Our spraying drone lands on two skids, each a 20 mm tube with open ends. We need something on every skid end that meets the ground, softens the landing and keeps mud out of the tube.

Take the tube's end as zero. The tube is bare for 150 mm from there, up to the joint with a leg. Its axis must stand 16 mm above flat ground, since the machine's ground clearance counts on that.

The worst landing puts 736 N on one skid, shared by its two ends. The ground is clods, stubble and gravel, wet with spray. The part should go on by hand without screws or glue, and stay on when the skid drags.

Four per drone; 8,000 a year.

The axis height gives the outside: 32 mm in diameter. Round a 20 mm tube that leaves about 6 mm of material to squeeze, so I use foam, moulded to shape in a closed mould. It must be a closed-cell foam, since an open one would soak up the spray.

The load is 368 N per end. Spread over the tube's width and about 60 mm of its length it is 368 / (20 x 60) = 0.3 MPa, which will press the foam down hard; how well it recovers has to be tested.

The bore is 19.5 mm, 2.5 per cent under the tube, so the sleeve grips by its own stretch. It covers 72 mm of tube to give that grip some length. The last 12 mm taper to a 2.5 mm lip, so that stubble slides over the edge instead of peeling it back. The outer end is closed by 6 mm of foam, which shuts out the mud, and its rim is rounded to 5 mm to ride over clods.

Held by its stretch alone, the sleeve can slide off when the skid drags. Foam of about 1 MPa stiffness, stretched by 2.5 per cent, presses on the tube with some 0.01 MPa. That makes 0.01 x π x 20 x 72 = 45 N, of which a wet tube with a friction of 0.3 holds 14 N. In the worst landing the ground can pull a rear cushion back with 0.6 x 368 = 220 N. The load's own friction on the tube holds 0.3 x 368 = 110 N of that, and the other 110 N is left to the stretch. So the neck has a groove for a 4 mm cable tie, 5 mm wide and 2 mm deep at its middle, which is 6 mm from the lip. Its floor is level, so that the tie doesn't slip down the taper, and 2.4 mm of foam is left under it. Pulled to 80 N, the tie presses with 2π x 80 = 500 N and adds 150 N of hold at first. But that is 500 / (π x 20 x 4) = 2 MPa on foam of about 1 MPa stiffness, which is crushed and slackens the tie as it sets. The tie must keep 110 - 14 = 96 N of its hold, so it is pulled up again after a day and trimmed only then; whether it still holds that much after some weeks, on a wet tube, has to be tested. It goes on by hand and, with its head turned up, stays clear of the ground.

The model, in FreeCAD:

```python
"""Skid cushion. z = 0 is its closed outer face; the tube's end seats at z = 6, and the tube runs on toward +z."""

import FreeCAD as App
import Part
from FreeCAD import Vector

SOFT_FIT = 0.975  # of its seat, for what is stretched on
GEAR_D = 20
CUSHION_D, CUSHION_L, CUSHION_END, CUSHION_NECK = 32, 78, 6, 12
TIE_GROOVE_W, TIE_GROOVE_DEPTH = 5, 2  # halfway along the neck, for a 4 mm cable tie


def turned(profile):
    """A profile of (radius, height) revolved about the z axis."""
    points = [Vector(x, 0, z) for x, z in profile]
    face = Part.Face(Part.makePolygon(points + points[:1]))
    return face.revolve(Vector(0, 0, 0), Vector(0, 0, 1), 360)


r, bore = CUSHION_D / 2, SOFT_FIT * GEAR_D / 2
groove_z, groove_r = CUSHION_L - CUSHION_NECK / 2, (r + bore + 2.5) / 2 - TIE_GROOVE_DEPTH
cushion = turned([(0, 0), (r, 0), (r, CUSHION_L - CUSHION_NECK), (bore + 2.5, CUSHION_L), (bore, CUSHION_L), (bore, CUSHION_END), (0, CUSHION_END)])
rim = [e for e in cushion.Edges if isinstance(e.Curve, Part.Circle) and abs(e.CenterOfMass.z) < 1e-6]
cushion = cushion.makeFillet(5, rim)
z0, z1 = groove_z - TIE_GROOVE_W / 2, groove_z + TIE_GROOVE_W / 2
cushion = cushion.cut(turned([(groove_r, z0), (r, z0), (r, z1), (groove_r, z1)]))

result = cushion
Part.show(result)
```
